- The rim of a hatch in a robot's deck: it carries the hatch's raised roof and is screwed to the deck.
- Datum: centre of the opening; x across, y along the chassis.
- Roof: a tray of 1.5 mm sheet, 202 × 190 mm outside, welded on top by its edges.
- Below: a foam seal 6 mm wide round the deck's opening of 190 × 178 mm, corners 8 mm.
- Deck: four M4 threads at (±111, ±105). At each, a 10 mm square spacer, 2 mm thick, lies between the deck and this part.
- Room: a crossbeam stands at y = 120.
- Load: the foam's push and lifting by hand. Hands take hold of the edges.
- 100 pieces a year.

A flat ring does all of this, so it is laser cut from 1.5 mm DC01, the same thickness as the roof that is welded to it.

Its opening repeats the deck's, 190 × 178 mm with 8 mm corners, so the seal is backed over its full width. The roof's wall then stands 4.5 to 6 mm from the opening's edge, above the seal.

Outside it measures 236 × 224 mm with 5 mm corners. That leaves 7 mm from each screw's centre to the edges, and 8 mm to the crossbeam. Four 4.5 mm holes take the M4 screws.

Hands meet both edges, and a thin ring of this size is too limp to tumble. A chamfer mill breaks the edges of both faces before welding.

CAD program (FreeCAD, mm):

```python
"""Hatch flange."""

import FreeCAD as App
import Part
from FreeCAD import Vector

THIN = 1.5
HATCH_W = 202
HATCH_L = 190
HATCH_RIM = 17
HATCH_EDGE = 7
OPENING_W, OPENING_L, OPENING_R = HATCH_W - 12, HATCH_L - 12, 8
HATCH_HOLES = [(i * (HATCH_W / 2 + HATCH_RIM - HATCH_EDGE), j * (HATCH_L / 2 + HATCH_RIM - HATCH_EDGE)) for i in (-1, 1) for j in (-1, 1)]
CLEAR = {3: 3.4, 4: 4.5, 5: 5.5, 6: 6.6, 8: 9}


def rounded_plate(width, length, radius):
    """Plate centred on the origin, standing on z = 0, with rounded corners."""
    plate = Part.makeBox(width, length, THIN, Vector(-width / 2, -length / 2, 0))
    corners = [e for e in plate.Edges if abs(e.CenterOfMass.z - THIN / 2) < 1e-6]
    return plate.makeFillet(radius, corners)


flange = rounded_plate(HATCH_W + 2 * HATCH_RIM, HATCH_L + 2 * HATCH_RIM, 5)
flange = flange.cut(rounded_plate(OPENING_W, OPENING_L, OPENING_R))
for x, y in HATCH_HOLES:
    flange = flange.cut(Part.makeCylinder(CLEAR[4] / 2, THIN + 2, Vector(x, y, -1)))

result = flange
Part.show(result)
```
